- One sheet of a servo motor's stator tooth. Twelve teeth make the ring; 5.88 million sheets a year.
- Fifty sheets make a tooth 25.4 long. The last one is a separate variant with plain holes, which parts the stacks.
- Datum: motor axis and the tooth's middle line.
- Rotor: 38 across, with 0.6 of air gap.
- Housing: aluminium, bore 80 H7. The ring is shrunk in, and must stay tight with both at 120 °C.
- Neighbouring teeth, 30° away on each side, are slid on along the axis after winding, and must then hold together.
- Coil: 142 turns of 0.5 wire, wound on the single tooth.
- An insulating cap on each end has a 1.5 peg at radius 36.6.
- A fixture turns the ring to its angle from outside.
- Flux per tooth 0.19 mWb, at up to 333 Hz.

At nearly six million a year, the die should also do the stacking. Each stroke blanks a sheet of 0.5 mm M400-50A onto the one before, and three half-sheared pegs, 1.5 across and 0.25 high, lock them together.

The tooth is 5.6 wide: 0.19 mWb through 5.6 × 25 mm of steel is about 1.4 T. Since it is wound alone, the tips can spread until only about 1.7 mm stays open to the next tooth.

The outer radius is 40.075, so the ring is 0.15 over the bore, and 0.12 at the top of H7. At 120 °C aluminium gains 0.09 on steel, which leaves 0.03.

On one flank a round tongue, 1.94 wide on a 1.5 neck, hooks into a groove in the next tooth with 0.03 play. A 1.6 hole takes the cap's peg, and a groove in the back serves the fixture.

The model, in CadQuery:

```python
"""Tooth lamination."""

import math
import cadquery as cq

STATOR_D = 80
TEETH = 12
SHEET_T = 0.5
SHRINK_FIT, STATOR_BORE = 0.15, 39.2  # 0.12 at the top of H7; a housing at 120 C gives back 0.09
TOOTH_W, TOOTH_ROOT, YOKE_AT, TIP_HALF, TIP_BACK, SHEET_R = 5.6, 22.6, 34.8, 4.1, 20.4, 0.4
TONGUE_R, TONGUE_AT, TONGUE_ROOT_R, TONGUE_PLAY, BACK_GROOVE_R = 1, 38, 0.25, 0.03, 0.8  # the tongue is wider than its neck, and hooks into the next tooth
PEG_D = 1.6
PEG_AT = 36.6
LOCKS, LOCK_D, LOCK_H, LOCK_FIT = [(24, 0), (36.8, 5.5), (36.8, -5.5)], 1.5, 0.25, 0.02


def polar(radius, angle):
    return radius * math.cos(math.radians(angle)), radius * math.sin(math.radians(angle))


def lean(length, angle):
    return length * math.tan(math.radians(angle))


SECTOR = 180 / TEETH
TOOTH_TIP = [(STATOR_BORE / 2 - 2, TIP_HALF), (TIP_BACK, TIP_HALF + 0.3), (TOOTH_ROOT, TOOTH_W / 2)]


def both_flanks(flank):
    return [(x, -y) for x, y in flank] + flank[::-1]


def tongue(play, angle):
    """A round head on a neck; it stands on the tooth's side at the given angle."""
    head, root = TONGUE_R - play, TONGUE_ROOT_R + play
    reach = math.sqrt((head + root) ** 2 - (TONGUE_R - root) ** 2)
    touch = (reach * head / (head + root), TONGUE_R - (TONGUE_R - root) * head / (head + root))
    return (
        cq.Workplane("XY")
        .moveTo(reach, -0.1)
        .lineTo(reach, 0)
        .threePointArc((reach - root, root), touch)
        .threePointArc((0, TONGUE_R + head), (-touch[0], touch[1]))
        .threePointArc((root - reach, root), (-reach, 0))
        .lineTo(-reach, -0.1)
        .close()
        .extrude(SHEET_T)
        .translate((TONGUE_AT, 0, 0))
        .rotate((0, 0, 0), (0, 0, 1), angle)
    )


outside = (STATOR_D + SHRINK_FIT) / 2
flank = [*TOOTH_TIP, (YOKE_AT, TOOTH_W / 2), (YOKE_AT, lean(YOKE_AT, SECTOR)), polar(outside + 3, SECTOR)]
ring = cq.Workplane("XY").circle(outside).circle(STATOR_BORE / 2).extrude(SHEET_T)
back_groove = cq.Workplane("XY").center(outside, 0).circle(BACK_GROOVE_R).extrude(SHEET_T)
peg_hole = cq.Workplane("XY").center(PEG_AT, 0).circle(PEG_D / 2).extrude(SHEET_T)

sheet = (
    cq.Workplane("XY")
    .polyline(both_flanks(flank))
    .close()
    .extrude(SHEET_T)
    .edges("|Z")
    .edges(cq.selectors.BoxSelector((TIP_BACK - 0.1, -TIP_HALF - 1, -1), (YOKE_AT + 0.1, TIP_HALF + 1, SHEET_T + 1)))
    .fillet(SHEET_R)
    .intersect(ring)
    .union(tongue(TONGUE_PLAY, SECTOR))
    .cut(tongue(0, -SECTOR))
    .cut(back_groove)
    .cut(peg_hole)
)

# half-sheared interlocks: each peg sits in the next sheet's pit
lock_pegs = cq.Workplane("XY").pushPoints(LOCKS).circle((LOCK_D + LOCK_FIT) / 2).extrude(SHEET_T + LOCK_H)
lock_pits = cq.Workplane("XY").pushPoints(LOCKS).circle(LOCK_D / 2).extrude(LOCK_H)

result = sheet.union(lock_pegs).cut(lock_pits)
```
